One of two upright plates that carry a robot's chest, arms and head on its waist hinge; five are needed a year. From the hinge axis (x back, y up) it meets a reducer output with a 40 mm hub and sixteen M5 threads on a 100 mm circle, which gives up to 700 N m; a cross plate at y 112 with M6 threads at x -38, 0 and 38; two shoulder plates 48 mm apart, leaning 28 degrees forward and centred on (-3, 433), each with M6 screws 24 mm above and below that centre, which bring up to 200 N m from each arm; and a neck plate at y 530 with M6 screws at x -36 and 10. M6 posts for the shells stand at x ±68, y 288 and 342, M4 cover screws at x ±44, y 72 and 150, a distributor's M4 feet at x ±41, y 318, and arm leads need a 16 mm hole at (-3, 433).

The shoulder plates, the neck plate and the shell posts screw into the plate's edges, and that sets its thickness: 12 mm leaves 3 mm on each side of an M6 thread. I mill it from 6061 plate.

The foot is round about the hinge, with 68 mm radius, and lies straight on the reducer's output. A 40 mm bore centres it. Each of the sixteen M5 screws carries 700 / (16 × 0.05) = 875 N by friction.

Above that the plate keeps its 136 mm width up to the shell posts, which stand on its edges. Then it narrows to a tongue 48 mm wide that leans forward 28 degrees, so both shoulder plates lie flat against it. Between each pair of their screws goes a 6 mm dowel. Its holes are reamed through both pieces together, so the arms' torque doesn't rest on screws in clearance holes.

Four rounded windows lighten the plate where nothing is fixed. The top one is 60 mm high and ends at y 350, which leaves 19 mm to the front edge. If it reached y 390, it would break out through that edge under the tongue, and the tongue would hang on a strip 19 mm wide at the back. With 200 N m from each arm, shared by the two plates, that strip would bear 200,000 / (12 × 19² / 6) = 277 MPa, and 6061-T6 yields at about 275. As it is, the tongue's foot is solid over its 48 mm and bears 200,000 / (12 × 48² / 6) = 43 MPa.

The inside corner at the tongue's front foot has a radius of 4 mm, to clear the front shoulder plate, which reaches 46 mm below its centre. A radius of 6 mm would run 1.4 mm up behind that plate and hold it off the tongue.

The part in build123d (millimetres):

```python
"""Chest left plate."""

import math
from collections import namedtuple
from functools import cache
from build123d import *

PLATE_T = 12
PLATE_R = 68
BULKHEAD_SCREWS = (-38, 0, 38)
BULKHEAD_Z = 112
CABLE_HOLE = 16
WAIST_COVER_SCREWS = (44, (72, 150))
CHEST_SCREWS = (342, 288)
SHOULDER = (195, -52, 525)
SHOULDER_FORWARD = 28
SOCKET_SCREWS = 30
YOKE_T = 12
YOKE_BOTTOM = -150
YOKE_SCREWS = (-80, -128)
YOKE_DOWEL = (6, 20)
CHEST_UNIT_Z = 318
NECK_PLATE, NECK_PLATE_SCREWS = (530, 12, (-48, 22)), (-36, 10)  # underside, thickness, front and back
Kit = namedtuple("Kit", "name motor gap rotor_bore winding barrel circle brake brake_nm board")
SMALL = Kit("Small", 50, 35, 26, 4, 64, 56, 42, 0.6, 64)
LARGE = Kit("Large", 85, 66, 51, 5.5, 100, 91, 72, 3, 99)
Joint = namedtuple("Joint", "name core form size ratio seat width ring ring_circle spline spline_circle teeth m ring_screws spline_screws ring_screw kit stack motor_nm rated peak speed grams")
UPPER_ARM = Joint("Upper arm", "Elbow", "high-torque cup", 20, 120, 80, 28.5, 23.5, 74, 66, 59, 51, 3, 12, 12, 30, SMALL, 14, 0.42, 35, 100, 120, (380, 210, 100, 112, 49))
HINGE = Joint("Hinge", "Hinge", "high-torque cup", 40, 160, 142, 39, 34, 132, 118, 100, 102, 5, 12, 16, 55, LARGE, 26, 2.85, 340, 700, 20, (1600, 1300, 550, 500, 230))
PIVOT_BEARING = (25, 37, 7)
HINGE_HUB = (40, 46, 3)  # it centres the side plate on a hinge's reducer: pilot, collar, thickness of the collar
PRESS = 0.02
CUTTER_R = 4  # with 6, the corner at the tongue's front foot would meet the shoulder plate
PITCH = {2: 0.4, 3: 0.5, 4: 0.7, 5: 0.8, 6: 1, 8: 1.25, 12: 1.75}
CLEARANCE = {2: 2.4, 3: 3.4, 4: 4.5, 5: 5.5, 6: 6.6, 8: 9}
UP = (0, 0, 1)
DOWN = (0, 0, -1)
FRONT = (0, -1, 0)
BOTH = (1, -1)
Bore = namedtuple("Bore", "at along d depth tap blind ream sink head seat", defaults=(False, False, False, 0, 0, 0))


def sin(degrees):
    return math.sin(math.radians(degrees))


def cos(degrees):
    return math.cos(math.radians(degrees))


def polar(r, angle, z=0):
    return (r * cos(angle), r * sin(angle), z)


def circle_of(d, count, z, start=0):
    return [polar(d / 2, start + 360 * k / count, z) for k in range(count)]


def tapped(points, along, m, depth, blind=True):
    return [Bore(Vector(p), Vector(along), m, depth, tap=True, blind=blind) for p in points]


def clear(points, along, m, depth, head=0, seat=0):
    """Clearance holes; head and seat give a counterbore."""
    return [Bore(Vector(p), Vector(along), CLEARANCE[m], depth, head=head, seat=seat) for p in points]


def plain(points, along, d, depth, ream=False):
    return [Bore(Vector(p), Vector(along), d, depth, ream=ream) for p in points]


def drill(**groups):
    """Cuts the named groups of holes into the piece in hand. A blind thread ends in its core hole."""
    tools = []
    for h in (h for group in groups.values() for h in group):
        r, above = h.d / 2, 1
        side = [(r, -above)]
        if h.sink:
            side = [(h.sink / 2 + above, -above), (r, h.sink / 2 - r)]
        if h.head:
            side = [(h.head / 2, -above), (h.head / 2, h.seat), (r, h.seat)]
        if h.blind:
            core, deep = (h.d - PITCH[h.d]) / 2, h.depth + 2 * PITCH[h.d]
            side += [(r, h.depth), (core, h.depth), (core, deep), (0, deep + 0.36 * core)]
        else:
            side += [(r, h.depth + 0.6), (0, h.depth + 0.6)]
        half = Face(Wire.make_polygon([(x, 0, z) for x, z in [(0, -above), *side]]))
        tools.append(Plane(h.at, z_dir=h.along).location * Solid.revolve(half, 360, Axis.Z))
    add(tools, mode=Mode.SUBTRACT)
    return groups


def round_inside_corners(sketch, radius=CUTTER_R):
    """Leaves room for the cutter in the inside corners of an outline"""
    face = sketch.face()
    corners = [v for v in face.outer_wire().vertices() if sum(face.is_inside(Vector(v) + Vector(polar(0.5, a))) for a in range(5, 360, 10)) > 19]
    if corners:
        fillet(corners, radius)


def finished(builder, holes=None, profile=None):
    """The piece, with its table of holes and its turned profile."""
    piece = builder.part
    piece.holes, piece.profile = holes or {}, profile
    return piece


def spline_screws(j, z):
    return circle_of(j.spline_circle, j.spline_screws, z, 180 / j.spline_screws * (j is UPPER_ARM))


Unit = namedtuple("Unit", "name size deck at turn m")
CHEST_UNIT = Unit("Chest distributor", (70, 44, 24), "chest", ((0, 0),), 0, 4)


def unit_ears(unit):
    return [(s * (unit.size[0] / 2 + 6), 0, 3) for s in BOTH]


def yoke_point(u, across=0):
    """(x, y) on the plate, in the tilted plane of the shoulder axes: u along it from the shoulders, across it toward the back."""
    return (SHOULDER[1] - u * sin(SHOULDER_FORWARD) + across * cos(SHOULDER_FORWARD), SHOULDER[2] + u * cos(SHOULDER_FORWARD) + across * sin(SHOULDER_FORWARD))


def side_plate(r, outline, windows, bulkheads, covers, driven, extra):
    """A plate that is round about its hinge: on the reducer's output if driven, else on the support bearing. z = 0 is its right face."""
    t = PLATE_T
    with BuildPart() as plate:
        with BuildSketch() as side:
            Circle(r)
            Polygon((-r, 0), (r, 0), *outline, align=None)
            round_inside_corners(side)
            for y, high, wide in windows + ([(82, 24, 68)] if driven else [(62, 64, 68), (-37, 24, 50)]):
                with Locations((0, y)):
                    RectangleRounded(wide, high, 11, mode=Mode.SUBTRACT)
        extrude(amount=t)
        face, inward = (t, DOWN) if driven else (0, UP)
        holes = dict(bulkhead=clear([(x, y, face) for y in bulkheads for x in BULKHEAD_SCREWS], inward, 6, t),
                     cover=tapped([(s * covers[0], y, t) for y in covers[1] for s in BOTH], DOWN, 4, t, False), **extra)
        if driven:
            holes |= dict(seat=plain([(0, 0, t)], DOWN, HINGE_HUB[0], t, True), spline=clear(spline_screws(HINGE, t), DOWN, HINGE.m, t))
        else:
            holes |= dict(seat=[Bore(Vector(0, 0, t), Vector(DOWN), 32, t, ream=True, head=PIVOT_BEARING[1] - PRESS, seat=PIVOT_BEARING[2])])
        drill(**holes)
    return finished(plate, holes)


def chest_plate(driven):
    half, middle, (top, _, (front, back)) = SOCKET_SCREWS - YOKE_T / 2, PLATE_T / 2, NECK_PLATE
    outline = [(PLATE_R, CHEST_SCREWS[0] + 14), yoke_point(YOKE_BOTTOM - 6, half), yoke_point(-48, half), (back, top - 16), (back, top), (front, top),
               yoke_point(-48, -half), yoke_point(YOKE_BOTTOM - 6, -half), (-PLATE_R, CHEST_SCREWS[0] + 14)]
    normal = Vector(cos(SHOULDER_FORWARD), sin(SHOULDER_FORWARD), 0)
    extra = dict(yoke=[h for s in BOTH for h in tapped([(*yoke_point(u, s * half), middle) for u in YOKE_SCREWS], normal * -s, 6, 14.5)],
                 dowel=[h for s in BOTH for h in plain([(*yoke_point(sum(YOKE_SCREWS) / 2, s * half), middle)], normal * -s, YOKE_DOWEL[0] - PRESS, YOKE_DOWEL[1] - YOKE_T + 1, True)],
                 neck=tapped([(y, top, middle) for y in NECK_PLATE_SCREWS], FRONT, 6, 12),
                 post=[h for s in BOTH for h in tapped([(s * PLATE_R, y, middle) for y in (CHEST_SCREWS[0], CHEST_SCREWS[1])], (-s, 0, 0), 6, 12)],
                 unit=tapped([(x, CHEST_UNIT_Z, PLATE_T) for x, _, _ in unit_ears(CHEST_UNIT)], DOWN, 4, PLATE_T, False), bus=plain([(*yoke_point(sum(YOKE_SCREWS) / 2), PLATE_T)], DOWN, CABLE_HOLE, PLATE_T))
    return side_plate(PLATE_R, outline, [(141, 30, 68), (223, 114, 104), (320, 60, 60)], (BULKHEAD_Z,), WAIST_COVER_SCREWS, driven, extra)


@cache
def cached(build, size):
    return build(size)


result = cached(chest_plate, True)
```
